Please design the housing that holds a servo motor's stator and front rotor bearing, between a connector ring behind and a gear cover in front.

Heights run from the rear joint face, z = 0.
- Connector ring: 93 mm register below z = 0, up to 15 deep. Four M4 screws enter 8.7 mm at 50 mm radius, 45° and every 90°; a 3 mm pin sits at 51.5 mm, 157.5°.
- Gear cover: face at z = 26, 97 mm across, register 40 × 2.7 deep. Six M4 threads at 24 mm radius, every 60° from 0; a 3 mm pin at 26 mm, 90°.
- Steel stator: 88 mm outside, z = -9 to 13. Coil ends reach z = 17.3 between 31.5 and 38 mm radius, at 560 V.
- Bearing: 32 × 9 mm, from z = 18.1.

Stator torque peaks at 4.8 Nm. The motor runs hot without a fan, and both joints must be sealed. Outside limit 130 mm. Quantity: 400 yearly.

Heat has to leave through this wall, so it is 6061 aluminium, turned from bar. Spigot, stator seat and bearing seat are cut in one chucking, which keeps the rotor central in the stator.

The stator is shrunk into an 87.91 mm seat. Aluminium outgrows steel by about 0.001 mm per kelvin at this diameter, so the 0.09 mm grip is gone after some 90 K. A 2 mm pin through the spigot then stops the stack from turning.

The outside is 110 mm for the first 7 mm and tapers to 97 mm at the gear cover. A straight 97 mm body would cut into the M4 threads at 50 mm radius.

A groove 2 mm deep over the coil ends leaves 2.7 mm between copper and wall along the axis, and about 2.5 mm at the groove's inner edge. The six front screws sit in counterbores inside the housing. One O-ring groove runs round the spigot, another in the front face.

The part in CadQuery (millimetres):

```python
"""Stator housing."""

import math
import cadquery as cq

SLIP = 0.03  # off a spigot that slides into its register
EASY_SLIP = 0.08  # off a large one in aluminium
SHRINK, SWELL = 0.09, 0.07  # off the aluminium seat that is heated for the stator, and what the spigot round it grows by
EDGE, LEAD = 0.3, 0.6  # a broken edge, a lead-in chamfer
PITCH = {2.5: 0.45, 3: 0.5, 4: 0.7, 5: 0.8, 6: 1, 8: 1, 10: 1}
CLEAR = {3: 3.4, 4: 4.5}
COUNTERBORE = 7.5  # for M4 heads
DRILL_POINT = 140
RUN_OUT = 0.6
GROOVE_W = 2
GROOVE_DEPTH = 1.15
CLOCK_D, CLOCK_L = 3, 8  # the dowel that clocks each housing on the next
CLOCK_DEPTH = CLOCK_L / 2 + 0.5
STATOR_HOUSING_H = 26
BODY_D, NECK_D = 110, 97
ROTOR_BEARING = (15, 32, 9, 20.4)  # 6002, clearance C3: bore, outside, width, inner ring
COVER_REGISTER_D = 40
STATOR_SCREW_R = 24
STATOR_SCREW_SEAT = 21.5
STATOR_SCREW_ANGLES = [60 * k for k in range(6)]
NECK_CLOCK_R, NECK_CLOCK_ANGLE = 26, 90
STATOR_D = 88
STACK = 22
FLARE_FROM, STATOR_SPIGOT_D, STATOR_SPIGOT_L, STATOR_GROOVE = 7, 93, 9, -4
STATOR_SPIGOT = STATOR_SPIGOT_D - EASY_SLIP - SWELL
STATOR_PIN_D, STATOR_PIN_L, STATOR_PIN_Z, STATOR_PIN_ANGLE = 2, 5, 2.7, 180  # holds the stack when heat eases its seat
STATOR_SHOULDER, COIL_ROOM_D, STATOR_WALL_FROM, STATOR_PILOT_L, FACE_GROOVE_R = 13, 84, 18, 2.5, 43.5
COIL_RELIEF_R, COIL_RELIEF_W, COIL_RELIEF_DEPTH = 35.5, 12.7, 2  # keeps the wall 2.7 off the coils' ends
TIE_R = 50
RING_SCREW_THREAD = 9.8
RING_SCREW_ANGLES = (45, 135, 225, 315)
FRONT_CLOCK = (51.5, 157.5)
STATOR_OUTSIDE = [(STATOR_SPIGOT, -STATOR_SPIGOT_L, LEAD), (STATOR_SPIGOT, 0), (BODY_D, 0, EDGE), (BODY_D, FLARE_FROM), (NECK_D, STATOR_HOUSING_H),
                  (COVER_REGISTER_D - SLIP, STATOR_HOUSING_H), (COVER_REGISTER_D - SLIP, STATOR_HOUSING_H + STATOR_PILOT_L, 0.5)]
STATOR_INSIDE = [(STATOR_D - SHRINK, -STATOR_SPIGOT_L, LEAD), (STATOR_D - SHRINK, STATOR_SHOULDER), (COIL_ROOM_D, STATOR_SHOULDER), (COIL_ROOM_D, STATOR_WALL_FROM),
                 (ROTOR_BEARING[1], STATOR_WALL_FROM, LEAD), (ROTOR_BEARING[1], STATOR_HOUSING_H + STATOR_PILOT_L, EDGE)]


def polar(r, angle):
    return r * math.cos(math.radians(angle)), r * math.sin(math.radians(angle))


def circle(r, angles):
    return [polar(r, a) for a in angles]


def chamfered(rows):
    """The corners (radius, height) of a closed turned outline, with its chamfers cut."""
    points = [cq.Vector(row[0] / 2, row[1]) for row in rows]
    corners = []
    for k, row in enumerate(rows):
        sides = (points[k - 1], points[(k + 1) % len(rows)])
        corners += [points[k] + (side - points[k]).normalized() * row[2] for side in sides] if len(row) > 2 else [points[k]]
    return [(p.x, p.y) for p in corners]


def turned(outside, inside):
    """A piece revolved about Z from its half section."""
    return cq.Workplane("XZ").polyline(chamfered(outside + inside[::-1])).close().revolve(360, (0, 0, 0), (0, 1, 0))


def groove(d0, d1, z, width):
    """The ring that cuts a groove between two diameters, from z up."""
    return turned([(max(d0, d1), z), (max(d0, d1), z + width)], [(min(d0, d1), z), (min(d0, d1), z + width)])


def seal_groove(spigot_d, z):
    return groove(spigot_d - 2 * GROOVE_DEPTH, spigot_d + 1, z, GROOVE_W)


def tap_drill(d):
    return round(d - PITCH[d], 2)


def drilled_depth(d, thread):
    return thread + 1.5 * PITCH[d] + 0.1


def pilot_drill(d):
    return round(d - 0.2, 1)


def point_length(d, point=DRILL_POINT):
    return d / 2 / math.tan(math.radians(point / 2))


def hole(d, depth, core=None, core_depth=None, mouth=EDGE, point=DRILL_POINT):
    """A chamfered hole from z = 0 down, which ends in the point of its drill."""
    core, core_depth = core or d, core_depth or depth
    rows = [(core, -core_depth)] + ([(core, -depth), (d, -depth)] if core != d else []) + ([(d, -mouth), (d + 2 * mouth, 0)] if mouth else [(d, 0)])
    return turned(rows, [(0, -core_depth - point_length(core, point)), (0, 0)])


def tapped(d, thread, mouth=0):
    return hole(d, thread, tap_drill(d), drilled_depth(d, thread), mouth)


def reamed(d, depth, mouth=EDGE):
    return hole(d, depth, pilot_drill(d), depth + RUN_OUT, mouth)


def from_above(tool, z, points):
    return cq.Workplane("XY").pushPoints([(x, y, z) for x, y in points]).eachpoint(tool.val().moved)


def from_below(tool, z, points):
    return from_above(tool.rotate((0, 0, 0), (1, 0, 0), 180), z, points)


def from_outside(r, z, angle):
    """A workplane on a round wall, with its normal pointing out of it."""
    return cq.Workplane(cq.Plane(origin=(*polar(r, angle), z), xDir=(0, 0, 1), normal=(*polar(1, angle), 0)))


housing = (
    turned(STATOR_OUTSIDE, STATOR_INSIDE)
    .cut(seal_groove(STATOR_SPIGOT, STATOR_GROOVE))
    .cut(groove(2 * FACE_GROOVE_R - GROOVE_W, 2 * FACE_GROOVE_R + GROOVE_W, STATOR_HOUSING_H - GROOVE_DEPTH, GROOVE_DEPTH))
    .cut(groove(2 * COIL_RELIEF_R - COIL_RELIEF_W, 2 * COIL_RELIEF_R + COIL_RELIEF_W, STATOR_WALL_FROM, COIL_RELIEF_DEPTH))
)
housing = (
    housing.copyWorkplane(cq.Workplane(cq.Plane(origin=(0, 0, STATOR_WALL_FROM), xDir=(1, 0, 0), normal=(0, 0, -1))))
    .pushPoints(circle(STATOR_SCREW_R, STATOR_SCREW_ANGLES))
    .cboreHole(CLEAR[4], COUNTERBORE, STATOR_SCREW_SEAT - STATOR_WALL_FROM, STATOR_HOUSING_H - STATOR_WALL_FROM)
)
housing = (
    housing.cut(from_below(tapped(4, RING_SCREW_THREAD), 0, circle(TIE_R, RING_SCREW_ANGLES)))
    .cut(from_below(reamed(CLOCK_D, CLOCK_DEPTH), 0, [polar(*FRONT_CLOCK)]))
    .cut(from_above(reamed(CLOCK_D, CLOCK_DEPTH), STATOR_HOUSING_H, [polar(NECK_CLOCK_R, NECK_CLOCK_ANGLE)]))
    .cut(
        from_outside(STATOR_SPIGOT / 2, STATOR_SHOULDER - STACK + STATOR_PIN_Z, STATOR_PIN_ANGLE)
        .circle(STATOR_PIN_D / 2)
        .extrude(STATOR_PIN_L, both=True)
    )
)

result = housing
```
